A pressure hull's tube, 325 mm outside and 295 mm inside, needs a joint at its aft end that can be opened often and keeps out 3.03 MPa. Taking the joint's butt face as zero, the next section offers a 295 H8 socket, 52 deep, and a flush two-part clamp grips 8 mm wide wedge flanges of 315 mm diameter; the tube begins 25 mm forward. A sled of 269.2 mm diameter must pass through, and its end plate is fastened to the aft end by four M4 screws at radius 139.5 and two 4 mm dowels at radius 141. Two slide rails are pinned at the forward end, also at radius 141. Counted round from the top, the screws stand at 45, 135, 225 and 315°, the dowels at 90 and 270°, and the rails at 145 and 215°. A 4 mm pin at the top of the butt face, at radius 153 and 5 deep in each side, clocks the two sections. The fittings on the hull's back start 24 mm forward and need a flat there, 161.2 mm above the axis. Air trapped inside can push outward with 0.3 bar. The tubes are up to 997 mm long, too tall to stand in our mill. We need twenty a year.

Since the tube cannot stand in the mill, the joint becomes a separate ring, milled from thick 6061-T6 tube and coated before it is bonded in. No heat then reaches the seal seats.

The spigot is 295 f7 and 40 long, with two grooves 4.3 deep and 7.1 wide for 5.3 mm O-rings. The bore is 270, which leaves the sled 0.4 mm all round, with a lead-in at the aft end.

Forward, a 28 mm plug enters the tube with 0.3 mm for epoxy. The sea's end load goes through the shoulder, not the glue. Outward, 0.3 bar pushes with 2.05 kN on 25,900 mm² of bond, only 0.08 MPa. Four holes for 8 mm pins clock the ring and back up the bond. The M4 threads are 10.5 deep and end just short of the first groove.

The model, in CadQuery:

```python
"""Spigot ring."""

import math
import cadquery as cq

DIAGONALS = (45, 135, 225, 315)
HULL_R = 162.5
TUBE_WALL = 15  # seamless; carries 33 MPa at 300 m and buckles at 1700 m
BORE_R = HULL_R - TUBE_WALL
RING_R = 135  # the bore of tube 330 x 30
SPIGOT_R, SPIGOT_L = 147.45, 40  # 295 f7
JOINT_LEAD, JOINT_LEAD_ANGLE = 2, 30
JOINT_GLAND = 4.3
JOINT_GROOVE = 7.1
JOINT_GROOVES = (-29, -16)
FLANGE_R, FLANGE_W, NECK_R, FLANK_ANGLE = 157.5, 8, 152.5, 10  # wedge flanges under the clamp
SEAT_W = 22.2
CLOCK_R, CLOCK_D, CLOCK_DEPTH = 153, 4, 5  # clocking pin
PLUG_R = BORE_R - 0.3
PLUG_L = 28
SPIGOT_RING_L = 25
RING_PIN, RING_PIN_X = (8, 22), 11  # four flush pins clock each ring and back up its bond
SLED_LEAD = 1.5  # lead-in at the rings' bores
TOP_FLAT = 161.2
SLIDE_ANGLES = (145, 215)
SLIDE_PIN_R = 141
CHASSIS_SCREW_R = 139.5
CHASSIS_DOWEL_ANGLES = (90, 270)


def tan(angle):
    return math.tan(math.radians(angle))


FLANK = (FLANGE_R - NECK_R) * tan(FLANK_ANGLE)


def axial_holes(x, r, angles, d, depth):
    """Hole tools along X; angles run about X from the top, a negative depth runs aft."""
    points = [(-r * math.sin(math.radians(a)), r * math.cos(math.radians(a))) for a in angles]
    return cq.Workplane("YZ", origin=(x, 0, 0)).pushPoints(points).circle(d / 2).extrude(depth)


def radial_hole(x, angle, d, depth):
    return (
        cq.Workplane("XY", origin=(x, 0, HULL_R - depth))
        .circle(d / 2)
        .extrude(depth)
        .rotate((0, 0, 0), (1, 0, 0), angle)
    )


def groove(x, r, depth, width):
    return [(x, r), (x, r - depth), (x + width, r - depth), (x + width, r)]


JOINT_CHAMFER = JOINT_LEAD * tan(JOINT_LEAD_ANGLE)


def spigot():
    """The aft end of every section, with two O-ring grooves and the clamp's wedge flange."""
    seals = [point for x in JOINT_GROOVES for point in groove(x, SPIGOT_R, JOINT_GLAND, JOINT_GROOVE)]
    return [(-SPIGOT_L, RING_R), (-SPIGOT_L, SPIGOT_R - JOINT_CHAMFER), (JOINT_LEAD - SPIGOT_L, SPIGOT_R), *seals,
            (0, SPIGOT_R), (0, FLANGE_R), (FLANGE_W, FLANGE_R), (FLANGE_W + FLANK, NECK_R), (SEAT_W, NECK_R)]


PLUG_END = SPIGOT_RING_L + PLUG_L
SPIGOT_RING = [(SLED_LEAD - SPIGOT_L, RING_R), (-SPIGOT_L, RING_R + SLED_LEAD), *spigot()[1:], (SEAT_W, HULL_R), (SPIGOT_RING_L, HULL_R), (SPIGOT_RING_L, PLUG_R),
               (PLUG_END - 1, PLUG_R), (PLUG_END, PLUG_R - 1), (PLUG_END, RING_R)]

ring = (
    cq.Workplane("XY")
    .polyline(SPIGOT_RING)
    .close()
    .revolve(360, (0, 0, 0), (1, 0, 0))
    .cut(axial_holes(0, CLOCK_R, [0], CLOCK_D, CLOCK_DEPTH))
    .cut(axial_holes(-SPIGOT_L, CHASSIS_SCREW_R, DIAGONALS, 4, 10.5))
    .cut(axial_holes(-SPIGOT_L, SLIDE_PIN_R, CHASSIS_DOWEL_ANGLES, 4, 6))
    .cut(axial_holes(PLUG_END, SLIDE_PIN_R, SLIDE_ANGLES, 4, -6))
)
for angle in DIAGONALS:
    ring = ring.cut(radial_hole(SPIGOT_RING_L + RING_PIN_X, angle, *RING_PIN))

top_flat = cq.Workplane("XY", origin=(0, 0, TOP_FLAT)).box(
    PLUG_END, 100, HULL_R + 1 - TOP_FLAT, centered=(False, True, False)
)

result = ring.cut(top_flat)
```
